- One of sixteen suction cups on a robot's gripper for cartons, sheet and machined parts. It is a wear part, changed by hand without tools.
- Datum: underside of the fitting's flange, measured downward.
- Fitting: 7.5 mm nipple, 8 long, with a 9.5 mm barb whose step lies at 5.5. The flange is 14 mm across.
- Lips at 23, level with all the other cups.
- Next cup: 35 mm away, centre to centre.
- Load: 13.8 N straight down at 80% vacuum.
- It must follow slightly tilted or uneven surfaces, and the part should come to rest firmly once it is drawn up.
- Indoors. 32,000 a year.

To follow uneven parts the cup needs a fold, so I draw a short bellows with a thin lip. Silicone stays soft and stretches over the barb by hand. It is pressed in a mould with side slides for the fold, and stripped off its core.

The vacuum counts at least over the throat. At 0.081 N/mm², 13.8 N need 170 mm², or 14.7 mm across. I give the throat 16 mm, which holds 16.3 N. The lip is 30 mm across, and 5 mm stay free to the next cup.

Walls are about 0.8 mm in the lip and 1 mm in the fold, so they give way easily. The neck is 16 mm across and thick. Its bore is 7.2 mm, a little under the nipple, and widens to 9.5 mm below the barb's step, which locks it.

Eight small studs hang from the roof inside. They are meant to stop the work once the bellows has closed, with air still passing between them.

CAD program (CadQuery, mm):

```python
"""Cup. z = 0 is the plane of the lip, and z points up; the underside of the fitting's flange lies at z = 23."""

from math import radians, tan
import cadquery as cq

cup_d, cup_h, neck_d, z_neck, z_bellows, z_throat, throat_r = 30, 23, 16, 14.5, 8.5, 3.2, 8
nipple_d = 7.5
barb_d = 9.5
barb_top = 5.5


def section(points, blends=()):
    """A closed outline; blends are (corner index, radius)."""
    outline = cq.Sketch().polygon([*points, points[0]])
    for index, radius in blends:
        corner = cq.selectors.NearestToPointSelector((*points[index], 0))
        outline = outline.reset().vertices(corner).fillet(radius)
    return outline.reset()


def cup_outside():
    r = cup_d / 2
    return [(r, 0), (r, 0.5), (throat_r + 0.7, z_throat), (r + 0.8, z_bellows), (neck_d / 2, z_neck), (neck_d / 2, cup_h)]


r, grip = cup_d / 2, nipple_d / 2 - 0.15
inside = [(grip, cup_h), (grip, cup_h - barb_top), (barb_d / 2, cup_h - barb_top), (barb_d / 2, z_neck - 0.3), (neck_d / 2 - 0.5, z_neck - 1), (r - 1.1, z_bellows), (throat_r - 0.9, z_throat - 0.1), (r - 0.9, 0)]
outline = section(cup_outside() + inside, blends=[(2, 0.5), (3, 1.6), (4, 2), (5, 0.6), (11, 0.5), (12, 1)])
cup = cq.Workplane("XZ").placeSketch(outline).revolve(360, (0, 0, 0), (0, 1, 0))

# studs on which the work rests
stud_d, stud_h, draft = 1.6, 3.3, 5
stud = cq.Solid.makeCone(stud_d / 2, stud_d / 2 + stud_h * tan(radians(draft)), stud_h)
studs = (
    cq.Workplane("XY", origin=(0, 0, z_neck - 2.8))
    .polarArray(6.6, 0, 360, 8)
    .eachpoint(lambda loc: stud.moved(loc))
)

result = cup.union(studs)
```
